Standing on the deck behind a vacuum chamber, this part carries the lid's pivot and hides the leads and the lid switch; 200 a year. Heights run from the deck and the pivot is above the part's centre: a 5.95 mm sleeve turns at 91.5 mm and must float from 0.5 mm below to 1.5 mm above, the lid's arm straddles the part with 33 mm between its walls and its web comes down to 98.5 mm, and at 125° a flat stop bar on the arm's tail, 6 mm from the pivot, must land on it. It passes a cover opening of 30.8 × 20.8 mm, takes a foot of 25.8 × 15.8 × 8 mm in its lower end, a switch on M2 screws in the left wall at 55.25 and 61.75 mm and an M3 stop screw in the rear wall at 69.5 mm, 6.6 mm left of centre, lets the leads out in front, and bears the lid's 7 N and a 15 N push on its rim, 165 mm from the pivot.

The post must be hollow for leads and switch, yet stiff enough to stop the lid. I saw it from 30 × 20 mm stainless tube with 2.5 mm walls, 98 mm long, and mill the openings.

The sleeve runs in upright slots 6.1 mm wide with 2 mm of travel, so the lid can lie flat on its seal. Behind them the sides and rear wall are cut away for the arm's tail. The cut's slant follows the stop bar at 125°, so the bar lands flat on both side walls.

That cut leaves a neck about 7.4 mm deep. The open lid bends it with 15 N × 182 mm + 7 N × 63 mm = 3.2 N m. On about 65 mm³ that is 50 MPa, and a 2.5 mm radius eases the corner.

A flared notch in the front lets the leads out. The lower end is milled to 26 × 16 mm, so the foot's fit doesn't depend on the tube's seam or wall tolerance.

The part in CadQuery (millimetres):

```python
"""Hinge post. Rectangular tube that stands on the deck and hides the leads and the lid switch."""

from math import cos, radians, sin, tan
import cadquery as cq

SHEET = 1.5
TOP_Z = 254
CEILING_Z = TOP_Z - SHEET
SIDES = (-1, 1)
PLATE_T = 7
GLASS_H = 65
GASKET_LIP = 2.5
GASKET_FREE_LIP = 3
GLASS_Z = TOP_Z + PLATE_T + GASKET_LIP
SEAL_Z = GLASS_Z + GLASS_H + GASKET_LIP
LID_TOP_Z = SEAL_Z + PLATE_T
ARM_H = 15
ARM_T = 1.5
ARM_TOP_Z = LID_TOP_Z + ARM_H
PIVOT_Y, PIVOT_Z, LID_SWING = 319, 344, 125
PIVOT_FLOAT = (-0.5, 2 * (GASKET_FREE_LIP - GASKET_LIP) + 0.5)  # the lid lies flat on free or squeezed gaskets, with 0.5 to spare
POST_W, POST_DEPTH, POST_R, POST_Y, POST_TOP_Z = 30, 20, 3, PIVOT_Y, 350.5
POST_WALL = 2.5  # as thick at the rim as the neck under the stop needs
POST_NOTCH_Z, NOTCH_R = 326.5, 2.5
LEAD_NOTCH_Z, LEAD_NOTCH_W, LEAD_NOTCH_FLARE = 339, 14, 25
POST_FOOT_H = 8
POST_SOCKET, POST_SOCKET_R = (26, 16), 3.5  # milled into the tube's end, clear of its seam and of a wall 10% off
PIVOT_SLOT = 6.1
STOP_Z = 322
SWITCH_SIZE, SWITCH_HOLE, SWITCH_PLATE = (5.8, 6.5, 12.8), 2.2, (10, 30, 3)
SWITCH_Y, SWITCH_Z, SWITCH_PITCH = POST_Y, 311, 6.5
PACKING_X = -POST_W / 2 + POST_WALL
SWITCH_X = PACKING_X + SWITCH_PLATE[2]
SWITCH_SCREWS = [(SWITCH_Y, SWITCH_Z + s * SWITCH_PITCH / 2) for s in SIDES]  # y, z
STOP_X = SWITCH_X + SWITCH_SIZE[0] / 2


def rounded_block(width, depth, height, radius):
    return cq.Workplane("XY").rect(width, depth).extrude(height).edges("|Z").fillet(radius)


def tail_notch():
    """The arm's tail swings into this notch in the post's sides, and stops on its slant."""
    top, floor, rear = POST_TOP_Z - CEILING_Z, POST_NOTCH_Z - CEILING_Z, POST_DEPTH
    pivot_y, pivot_z = PIVOT_Y - POST_Y, PIVOT_Z - CEILING_Z
    bar, swing, knuckle_z = ARM_TOP_Z - 2 * ARM_T - PIVOT_Z, radians(LID_SWING), pivot_z + PIVOT_FLOAT[0]
    heel = (pivot_y + bar * sin(swing), pivot_z + bar * cos(swing))
    toe = (heel[0] + (heel[1] - floor) / tan(swing), floor)
    outline = [
        toe,
        (rear, floor),
        (rear, top + 5),
        (pivot_y - 5, top + 5),
        (pivot_y - 5, top),
        (pivot_y, top),
        heel,
        toe,
    ]
    # both ends of the slant are rounded
    slant = cq.selectors.BoxSelector((toe[0] - 1, floor - 1, -1), (heel[0], heel[1], 1))
    return (
        cq.Sketch()
        .polygon(outline)
        .push([(pivot_y, knuckle_z)])
        .circle(top - knuckle_z, mode="s")
        .reset()
        .vertices(slant)
        .fillet(NOTCH_R)
        .reset()
    )


def lead_notch():
    """Lets the leads out of the post's front when the lid is down."""
    sill, high, half = LEAD_NOTCH_Z - CEILING_Z, 18, LEAD_NOTCH_W / 2
    mouth = half + high * tan(radians(LEAD_NOTCH_FLARE))
    return (
        cq.Sketch()
        .polygon([(-mouth, sill + high), (-half, sill), (half, sill), (mouth, sill + high), (-mouth, sill + high)])
        .vertices("<Y")
        .fillet(NOTCH_R + 1)
        .reset()
    )


def pivot_slot():
    low, high = PIVOT_FLOAT
    return (
        cq.Workplane("YZ")
        .center(PIVOT_Y - POST_Y, PIVOT_Z + (low + high) / 2 - CEILING_Z)
        .slot2D(high - low + PIVOT_SLOT, PIVOT_SLOT, 90)
        .extrude(POST_W, both=True)
    )


height = POST_TOP_Z - CEILING_Z
post = (
    rounded_block(POST_W, POST_DEPTH, height, POST_R)
    .cut(rounded_block(POST_W - 2 * POST_WALL, POST_DEPTH - 2 * POST_WALL, height, POST_R - POST_WALL))
    .cut(rounded_block(*POST_SOCKET, POST_FOOT_H, POST_SOCKET_R))
    .cut(cq.Workplane("YZ").placeSketch(tail_notch()).extrude(POST_W, both=True))
    .cut(
        cq.Workplane("XY", origin=(0, POST_DEPTH / 2, POST_NOTCH_Z - CEILING_Z))
        .rect(POST_W - 2 * POST_WALL, POST_DEPTH)
        .extrude(POST_TOP_Z - POST_NOTCH_Z)
    )
    .cut(cq.Workplane("XZ").placeSketch(lead_notch()).extrude(POST_DEPTH))
    .cut(pivot_slot())
    .cut(
        cq.Workplane("YZ")
        .pushPoints([(y - POST_Y, z - CEILING_Z) for y, z in SWITCH_SCREWS])
        .circle(SWITCH_HOLE / 2)
        .extrude(-POST_W)
    )
)
# M3 through the rear wall for the stop screw
post = post.cut(
    cq.Workplane("XZ", origin=(STOP_X, POST_DEPTH / 2, STOP_Z - CEILING_Z)).circle(1.5).extrude(POST_WALL)
)

result = post
```
